This piece closes one flank of a pipe crawler and carries that side's axles and idler gears. Datum: the body's flank; u from midway between the axles, h above the floor, in mm.
- Flank: u ±123, h 38–102. Gear rooms in it: 43.4 diameter at the axles, 37.4 at the idlers, 21.4 at the cross shaft.
- Axles at u ±90, h 67.5: bearings 28 x 8 at 2–10 and 16–24 outward, two seals 28 x 5 at 25–35. Thrust both ways.
- Cross shaft at u 0, h 54: bearing 13 x 5, ending 5.5 outward.
- Idler pins, shank 8 x 5.5, at u ±19.2, h 71.5 and u ±53.2, h 71.6.
- Body's M3 threads at u ±36 and ±115, h 42.3 and 97.5; 4 mm dowels at u ±75, h 97.5.
- Wheels start 23 outward, but have a 38 mm cup round the axle, to 38.
- Wheel load 134 N; 1 bar; sewage.
- 300 a year.

Seven gears must mesh along this flank, so one piece holds both axles and all four idlers, and every bearing and pin seat is bored in one setting. It is milled from 6061 aluminium, which spares weight at the widest part of the body.

The plate is 5 mm thick at its edge, where M3 countersunk screws hold it. A raised band makes it 10 mm over the gears, so that the idler seats can be 6 mm deep and still blind.

Two 36 mm bosses reach 35.5 mm out, inside the wheels' cups with 1 mm of air. Around the bearings they have 4 mm of wall. A 1 mm rib between bearing and seals stops the outer bearing outward, and a snap ring groove at its inner face takes the inward thrust. The seals go in from outside.

A groove of 2.5 x 1.55 mm runs round the gear rooms and squeezes a 2 mm cord by 22%.

CAD program (CadQuery, mm):

```python
"""Side cover."""

from math import acos, atan2, cos, hypot, sin, sqrt
import cadquery as cq

CLEAR = {1.6: 1.8, 2: 2.4, 2.5: 2.9, 3: 3.4, 4: 4.5, 5: 5.5, 6: 6.6}
SUNK_HEAD = {3: 6.72, 4: 8.96}                                       # ISO 10642
GROOVE = {1: (1.5, 0.78), 1.5: (2, 1.15), 2: (2.5, 1.55)}            # seal cord: groove width and depth
LEAD, EDGE = 0.5, 0.3                                                # lead-in chamfer, broken edge
TIGHT = 0.02
N7 = 0.01
SB28, SNAP_GROOVE = (25.7, 29.2, 1.2), 1.3                           # snap ring for a bore: inside, outside, thickness; width of its groove
B6001 = (12, 28, 8)
B686 = (6, 13, 5)
SIDES = (1, -1)
TYRE_D = 135
AXLE_Z = TYRE_D / 2
WHEELBASE = 180
AXLE_LAND_D = 20
BODY_X = 36
BODY_Z0 = 38
BODY_Z1 = 102
MID_Y = WHEELBASE / 2
MOTOR_Z = 54
MODULE = 1
AXLE_TEETH = 40
IDLER_TEETH = 34
PINION_TEETH = 18
INNER_IDLER_Z = 71.5
IDLER_SHANK = (8, 5.5)
CROSS_X1 = 41.5
COVER_U, COVER_T, COVER_R, BAND_T, BOSS_D, BOSS_X = 120, 5, 4, 10, 36, 71.5
COVER_BAND = [(12, 44.5, 10), (24, 48, 10), (109.5, 48, 19), (109.5, 87, 19)]
BEARING_X, AXLE_SEAL, AXLE_RIB_D = (38, 52), (AXLE_LAND_D, 28, 5), 24
SEAL_X = (61, 66)    # back to back with grease between: the inner seal holds the gas in, the outer one the water out
COVER_SCREWS = [(s * u, z) for s in SIDES for u in (36, 115) for z in (42.3, 97.5)]
COVER_DOWELS = [(s * 75, 97.5) for s in SIDES]
COVER_SEAL = [(14, 41.2, 10), (26, 47.3, 10), (66, 47.3, 10), (78, 43.3, 10), (114.2, 43.3, 24), (114.2, 92.8, 24)]


def mirrored(half):
    """A closed path that is symmetric about its second axis, from the corners on one side."""
    return [*half, *[(-u, v, r) for u, v, r in reversed(half)]]


def rounded(corners):
    """A closed wire through corners (u, v, radius)."""
    wire = cq.Wire.makePolygon([(u, v, 0) for u, v, _ in corners], close=True)
    for u, v, r in corners:
        corner = min(wire.Vertices(), key=lambda p: hypot(p.X - u, p.Y - v))
        wire = wire.fillet2D(r, [corner])
    return wire


def cord_groove(corners, cord=2):
    """The groove for a seal cord along a closed path."""
    path, (width, depth) = rounded(corners), GROOVE[cord]
    sides = [w for k in SIDES for w in path.offset2D(k * width / 2)]
    return cq.Workplane("XY").newObject(sides).toPending().extrude(depth)


def drill(points, *section):
    """Round cutters at the points, from the corners (diameter, z) of their half section."""
    tool = (
        cq.Workplane("XZ")
        .polyline([(d / 2, z) for d, z in section])
        .close()
        .revolve(360, (0, 0), (0, 1))
        .val()
    )
    return cq.Workplane("XY").pushPoints(points).eachpoint(lambda loc: tool.moved(loc))


def idler_centres():
    inner = (sqrt((MODULE * (PINION_TEETH + IDLER_TEETH) / 2) ** 2 - (INNER_IDLER_Z - MOTOR_Z) ** 2), INNER_IDLER_Z)
    a, b, du, dz = MODULE * IDLER_TEETH, MODULE * (IDLER_TEETH + AXLE_TEETH) / 2, MID_Y - inner[0], AXLE_Z - inner[1]
    turn = atan2(dz, du) + acos((a * a + du * du + dz * dz - b * b) / (2 * a * hypot(du, dz)))
    return inner, (inner[0] + a * cos(turn), inner[1] + a * sin(turn))


AXLE_CENTRES = [(end * MID_Y, AXLE_Z) for end in SIDES]
SNAP_AT = BEARING_X[1] - BODY_X    # a snap ring here takes the wheel's inward thrust


def make_side_cover():
    """Carries both axles and all four idlers of a flank, so that their centres are bored in one setting."""
    plate = (
        cq.Workplane("XY", origin=(0, (BODY_Z0 + BODY_Z1) / 2, 0))
        .rect(2 * COVER_U, BODY_Z1 - BODY_Z0)
        .extrude(COVER_T)
        .edges("|Z")
        .fillet(COVER_R)
    )
    band = cq.Workplane("XY").newObject([rounded(mirrored(COVER_BAND))]).toPending().extrude(BAND_T)
    boss_h = BOSS_X - BODY_X
    bosses = (
        cq.Workplane("XY")
        .pushPoints(AXLE_CENTRES)
        .circle(BOSS_D / 2)
        .extrude(boss_h)
        .faces(">Z")
        .edges()
        .chamfer(LEAD)
    )
    cover = plate.union(band).union(bosses).cut(cord_groove(mirrored(COVER_SEAL)))

    # cover screws
    cover = (
        cover.copyWorkplane(cq.Workplane("XY", origin=(0, 0, COVER_T)))
        .pushPoints(COVER_SCREWS)
        .cskHole(CLEAR[3], SUNK_HEAD[3] + 0.2, 90)
    )

    # dowel holes
    d, sink = 4.03, 4.6
    cover = cover.cut(drill(COVER_DOWELS, (0, 0), (sink, 0), (d, (sink - d) / 2), (d, COVER_T), (0, COVER_T)))

    # axle bearing seats with their snap ring grooves, axle passages, axle seal seats
    d, floor = B6001[1] - N7, BEARING_X[1] + B6001[2] - BODY_X
    seal_d, seal_z = AXLE_SEAL[1], SEAL_X[0] - BODY_X
    cover = cover.cut(drill(
        AXLE_CENTRES,
        (0, 0), (d + 2 * LEAD, 0), (d, LEAD),
        (d, SNAP_AT - SNAP_GROOVE), (SB28[1], SNAP_AT - SNAP_GROOVE), (SB28[1], SNAP_AT), (d, SNAP_AT),
        (d, floor), (AXLE_RIB_D, floor), (AXLE_RIB_D, seal_z), (seal_d, seal_z),
        (seal_d, boss_h - LEAD), (seal_d + 2 * LEAD, boss_h), (0, boss_h),
    ))

    # cross shaft bearing seat and relief
    d, floor = B686[1] - N7, CROSS_X1 - BODY_X
    cover = cover.cut(drill(
        [(0, MOTOR_Z)],
        (0, 0), (d + 2 * EDGE, 0), (d, EDGE), (d, floor), (10, floor), (10, floor + 1), (0, floor + 1),
    ))

    # idler pin seats
    d, depth = IDLER_SHANK[0] - TIGHT, IDLER_SHANK[1] + 0.5
    core, drilled = d - 0.2, depth + 0.6
    return cover.cut(drill(
        [(end * u, z) for end in SIDES for u, z in idler_centres()],
        (0, 0), (d + 2 * EDGE, 0), (d, EDGE), (d, depth), (core, depth), (core, drilled), (0, drilled + 0.3 * core),
    ))


result = make_side_cover()
```
